Between a robot's tool flange and its gripper we need a part that carries the gripper and brings it two air lines at 6 bar. From the flange's face: the flange is 100 mm across, with a 50 mm bore, six M8 threads on an 80 mm circle and an 8 mm dowel at (40, 0). In the bore, two 5 mm air nipples at (10, 0) and (0, 10) reach 7 mm into this part from 4 mm below the face, each with a 1.5 mm O-ring. The gripper's 14 mm base plate has a 20 mm bore, six M6 screws on a 44 mm circle and a 6 mm dowel at 22 mm radius; the gripper behind it has a matching recess 4 mm deep. Hoses connect by M5 fittings at the side. The wrist's peak moment is 180 N m. 500 a year.

Both ends are round patterns on one axis, so I turn it from 6061-T6 bar and drill it on the mill. A 49.96 mm spigot, 4 mm long, centres it in the flange. At the other end a 19.96 mm pilot passes through the base plate and 3 mm into the gripper, so one diameter centres both.

The flange is 11 mm thick. Behind it the body narrows to 60 mm, which leaves 3.5 mm beside the M8 heads. On the full section, bending is only 180,000 / (π × 60³ / 32) = 8.5 MPa, so screw access sets this diameter, not strength. The gripper's seat is 82 mm ahead of the flange.

Air enters at the spigot, where each hole is widened to 7.4 mm for its O-ring. Two lengthwise drillings meet cross holes 44 mm up, tapped M5. They lie 90° apart, so the fittings don't crowd each other.

The part in CadQuery (millimetres):

```python
"""Tool adapter."""

import cadquery as cq

PITCH = {5: 0.8, 6: 1}
CLEARANCE = {8: 9}
LEAD_IN = 0.5
SLIP = 0.04
CORD = 1.5  # of the O-rings round the air nipples
SQUEEZED = 0.8
DOWEL = (6, 16)
LARGE_DOWEL = (8, 16)

PASSAGE = 50
FLANGE_D = 100  # ISO 9409-1-80-6-M8
FLANGE_T = 11
TOOL_BOLTS_PCD = 80
TOOL_PIN = ((40, 0),)
ADAPTER_L = 82
ADAPTER_D = 60
AIR_PORT_Z = 44
NIPPLE_D = 5
GRIPPER_PLATE_T = 14
GRIPPER_BOLTS_PCD = 44
GRIPPER_BOLT_D = 6
GRIPPER_BOLT_REACH = 20 - 7
GRIPPER_Z = ADAPTER_L + GRIPPER_PLATE_T
GRIPPER_PILOT = (20, 3)
GRIPPER_PIN = ((22, 0),)
AIR_INLETS = ((10, 0), (0, 10))
AIR_OUTLETS = (
    cq.Workplane("YZ", origin=(ADAPTER_D / 2, 0, AIR_PORT_Z)),
    cq.Workplane("ZX", origin=(0, ADAPTER_D / 2, AIR_PORT_Z)),
)

spigot = (
    cq.Workplane("XY", origin=(0, 0, -4))
    .circle((PASSAGE - SLIP) / 2)
    .extrude(4)
    .faces("<Z")
    .edges()
    .chamfer(LEAD_IN)
)
flange = (
    cq.Workplane("XY")
    .circle(FLANGE_D / 2)
    .extrude(FLANGE_T)
    .edges("%CIRCLE")
    .chamfer(LEAD_IN)
)
barrel = (
    cq.Workplane("XY", origin=(0, 0, FLANGE_T))
    .circle(ADAPTER_D / 2)
    .extrude(ADAPTER_L - FLANGE_T)
    .faces(">Z")
    .edges()
    .chamfer(1)
)
pilot = (
    cq.Workplane("XY", origin=(0, 0, ADAPTER_L))
    .circle((GRIPPER_PILOT[0] - SLIP) / 2)
    .extrude(GRIPPER_Z + GRIPPER_PILOT[1] - ADAPTER_L)
    .faces(">Z")
    .edges()
    .chamfer(LEAD_IN)
)
part = flange.union(spigot).union(barrel).union(pilot)

# the flange's bolts and pin
flange_top = cq.Workplane("XY", origin=(0, 0, FLANGE_T))
part = (
    part.copyWorkplane(flange_top)
    .polarArray(TOOL_BOLTS_PCD / 2, 30, 360, 6)
    .hole(CLEARANCE[8], FLANGE_T)
    .copyWorkplane(flange_top)
    .pushPoints(TOOL_PIN)
    .hole(LARGE_DOWEL[0] + SLIP, FLANGE_T)
)

# the air inlets, with seats for the nipples' O-rings
underside = cq.Workplane("XY", origin=(0, 0, -4))
part = (
    part.copyWorkplane(underside)
    .pushPoints(AIR_INLETS)
    .circle((NIPPLE_D + 2 * SQUEEZED * CORD) / 2)
    .cutBlind(1.8)
    .copyWorkplane(underside)
    .pushPoints(AIR_INLETS)
    .circle(5.4 / 2)
    .cutBlind(AIR_PORT_Z + 7)
)

# The thread runs two pitches past the screws' tips, and the drill as far again.
shoulder = cq.Workplane("XY", origin=(0, 0, ADAPTER_L))
pitch = PITCH[GRIPPER_BOLT_D]
part = (
    part.copyWorkplane(shoulder)
    .polarArray(GRIPPER_BOLTS_PCD / 2, 30, 360, 6)
    .hole(GRIPPER_BOLT_D - pitch, GRIPPER_BOLT_REACH + 4 * pitch)
    .copyWorkplane(shoulder)
    .polarArray(GRIPPER_BOLTS_PCD / 2, 30, 360, 6)
    .hole(GRIPPER_BOLT_D, GRIPPER_BOLT_REACH + 2 * pitch)
    .copyWorkplane(shoulder)
    .pushPoints(GRIPPER_PIN)
    .hole(DOWEL[0], DOWEL[1] / 2 + 1)
)

# the air outlets: spot face, drill and thread
for outlet in AIR_OUTLETS:
    part = (
        part.copyWorkplane(outlet)
        .hole(12, 1)
        .copyWorkplane(outlet)
        .hole(5 - PITCH[5], 1 + 20)
        .copyWorkplane(outlet)
        .hole(5, 1 + 6)
    )

result = part
```
